For piercing leather and canvas, a pocket tool needs a folding point that locks open.

Positions are from its rivet axis, x toward the handle's end and y toward the floor.

- It turns on a 3.95 mm rivet, in 2.01 mm between washers, and opens 4° from x toward y.
- A 1.5 mm spring leaf rooted at x −21, underside y 4.4, bears on the tang. Open, its end centre is at (2.0, 6.5). Folded, it slopes 2.5° and its lower corner is at (2.0, 5.4).
- Nothing but that leaf can carry the folded tool. It is reached through a gap in a 1 mm plate, from x −16.5, where the plate fills y 3.6 to 4.6, to a lock bar whose rear comes back to x −10.3.
- The bar fills y 2.3 to 4.3. Its 8° underside passes through (−4.3, 2.67) locked; the nose retracts to x −5.8.
- Closing moment 5 N m.
- Folded length: at most 62 mm from the axis.
- Sweat and rain; 150,000 a year.

The point has to be stiff yet start a small hole. I blank it from 420, harden it to 52 HRC and grind it 2 mm thick. The outline narrows to a 0.3 mm radius about 47 mm from the rivet. One long bevel at 24° along the lower edge thins the tip and gives it a cutting side, so it reams as it is turned.

The body lies on the back side of the axis, well away from the leaf when folded. A leg therefore drops from it through the gap, and its toe turns back toward the tang to rest on the leaf near x −13. The leg's outer corner has a 4 mm radius, which keeps it clear of the gap's end.

The tang has a 6 mm rim to lift the leaf, a flat and shoulder for the open stop, and a 42° ramp for the folded hold. An 8° notch takes the lock bar, with about 1.1 kN at 5 N m.

The model, in CadQuery:

```python
"""Awl, with x from the rivet axis to the tip and y toward the back.

Open, these axes are turned 4° from those toward the handle's end and floor, in which the leaf, bar and notch are set out.
"""

import cadquery as cq
from math import cos, dist, radians, sin, tan

WALL = 1.2
PIVOT = (10.1, 92)
CROWN_R, CROWN_Y, CROWN_GAP = 120, 45.5, 0.02  # the bow of the handle's floor; like PIVOT it is placed in the handle, and serves only to find FLOOR
LEAN = 4
CROWN_X = CROWN_R + CROWN_GAP
BORE = 4
FLOOR = CROWN_R - WALL - (CROWN_X - PIVOT[0]) * cos(radians(LEAN)) - (PIVOT[1] - CROWN_Y) * sin(radians(LEAN))


def polar(start, length, angle):
    return start[0] + length * cos(radians(angle)), start[1] + length * sin(radians(angle))


TANG_R, TANG_FLAT, SHOULDER, BACK = 6, 5.5, 2.43, 6.7
COMB_T = 1.5
LEAF_ROOT = -21
LEAF_L = 23
LEAF_Y = FLOOR - COMB_T
ON_RAMP, RAMP, RAMP_FOOT = 2.5, 42, 0.16  # closed, the leaf's tip presses on a ramp and holds the implement in
BAR_T, BAR_W, BAR_Y, WEDGE, WEDGE_L = 2, 4.5, 3.3, 8, 2.6  # its nose is a self-locking wedge
BAR_LOW, BAR_HIGH, WEDGE_RISE = BAR_Y - BAR_T / 2, BAR_Y + BAR_T / 2, WEDGE_L * tan(radians(WEDGE))
SLOT_FRONT, STROKE, TAKE_UP = -3.2, 2.6, 1.1  # the wedge is tight TAKE_UP short of the slot's end, and follows play and wear
SLOT_REAR = SLOT_FRONT - STROKE - BAR_W
FLANK = (SLOT_FRONT - TAKE_UP, BAR_LOW + WEDGE_RISE)
NOTCH_END = polar(FLANK, TAKE_UP + 0.3, WEDGE)
NOTCH = [(*NOTCH_END, 0.3), (NOTCH_END[0], BAR_HIGH + 0.2, 0.3), (-7, BAR_HIGH + 0.2), polar(FLANK, -2, WEDGE)]
LEAF_TIP = polar(polar((LEAF_ROOT, FLOOR - COMB_T / 2), LEAF_L, ON_RAMP), COMB_T / 2, ON_RAMP - 90)
FOOT, EAR = polar(LEAF_TIP, -RAMP_FOOT, RAMP), SLOT_FRONT + 0.1
RELIEF = [polar(LEAF_TIP, 3, RAMP), FOOT, (EAR, FOOT[1] + (EAR - FOOT[0]) * tan(radians(ON_RAMP)), 0.6), (EAR, BAR_LOW - 0.4, 0.5), (SLOT_REAR - 0.2, BAR_LOW - 0.4, 0.5)]
ON_LEAF = [*RELIEF, polar((LEAF_ROOT, LEAF_Y), SLOT_REAR - 0.2 - LEAF_ROOT, ON_RAMP), (LEAF_ROOT, LEAF_Y), (LEAF_ROOT, 8)]
THICK = 2
SWING = 179  # a degree short of half a turn, so that a nail reaches the nick when closed
OUTLINE = [(26, 6.9, 80), (40, 4.1, 30), (48.6, 1.8, 0.3), (41, 0.8, 30), (17.4, 0.6, 0.6), (17.2, -5.9, 4), (11.3, -5.9, 1.2), (11.5, -3.9, 0.4), (14.1, -3.8, 1.9), (14, 0.8, 2.4), (6.4, -0.2, 1)]
BEVEL = ((22, 0.6), (49, 0.8), -0.9, 24)
NICK = ((20.7, 5.7), (36.6, 4), -1)  # from, to, and the face that has it
NICK_DEPTH = 0.7


def outline(corners):
    """A closed line through corners, each rounded by its radius."""
    line = cq.Workplane("XY")
    for i, corner in enumerate(corners):
        before, at, after = (cq.Vector(*c[:2]) for c in (corners[i - 1], corner, corners[(i + 1) % len(corners)]))
        u, v = (before - at).normalized(), (after - at).normalized()
        radius = corner[2] if len(corner) > 2 else 0
        half = u.getAngle(v) / 2
        start, end = at + u * (radius / tan(half)), at + v * (radius / tan(half))
        line = line.lineTo(start.x, start.y) if i else line.moveTo(start.x, start.y)
        if radius:
            line = line.threePointArc(at + (u + v).normalized() * (radius / sin(half) - radius), end)
    return line.close()


def profile():
    """The implement's outline on the common tang: cam rim, flat and shoulder for the open stop, lock notch, and ramp for the closed one."""
    axis = (0, 0, 0), (0, 0, 1)
    flat = cq.Workplane("XY").center(0, TANG_FLAT + 1).rect(TANG_R, 2).extrude(THICK, both=True)
    blade = outline([(SHOULDER, 0), (SHOULDER, BACK), *OUTLINE, (TANG_R - 1, -3)]).extrude(THICK / 2, both=True)
    notch = outline(NOTCH).extrude(THICK, both=True)
    relief = outline(ON_LEAF).extrude(THICK, both=True)
    return (
        cq.Workplane("XY")
        .circle(TANG_R)
        .circle(BORE / 2)
        .extrude(THICK / 2, both=True)
        .cut(flat.rotate(*axis, -LEAN))
        .union(blade)
        .cut(notch.rotate(*axis, -LEAN))
        .cut(relief.rotate(*axis, SWING - LEAN))
    )


def bevel(start, end, z, angle):
    """What the wheel takes off along an edge."""
    face, slope = THICK / 2 + 0.05, tan(radians(angle))
    way = cq.Vector(*end) - cq.Vector(*start)
    return (
        cq.Workplane(cq.Plane(cq.Vector(*start), cq.Vector(0, 0, 1).cross(way), way))
        .polyline([(-0.02, z - 0.02 * slope), ((face - z) / slope, face), (-0.3, face), (-0.3, z - 0.02 * slope)])
        .close()
        .extrude(way.Length)
    )


def nick(a, b, side):
    """The nail nick: a vee that dips into the face along an arc."""
    r = dist(a, b) ** 2 / 8 / NICK_DEPTH + NICK_DEPTH / 2
    way = cq.Vector(*b) - cq.Vector(*a)
    centre = cq.Vector((a[0] + b[0]) / 2, (a[1] + b[1]) / 2, side * (THICK / 2 + r - NICK_DEPTH))
    return (
        cq.Workplane(cq.Plane(centre, cq.Vector(0, 0, side).cross(way), way))
        .polyline([(0, r), (-1, r - 1), (1, r - 1)])
        .close()
        .revolve(360, (0, 0, 0), (1, 0, 0))
    )


result = profile().cut(bevel(*BEVEL)).cut(nick(*NICK))
```
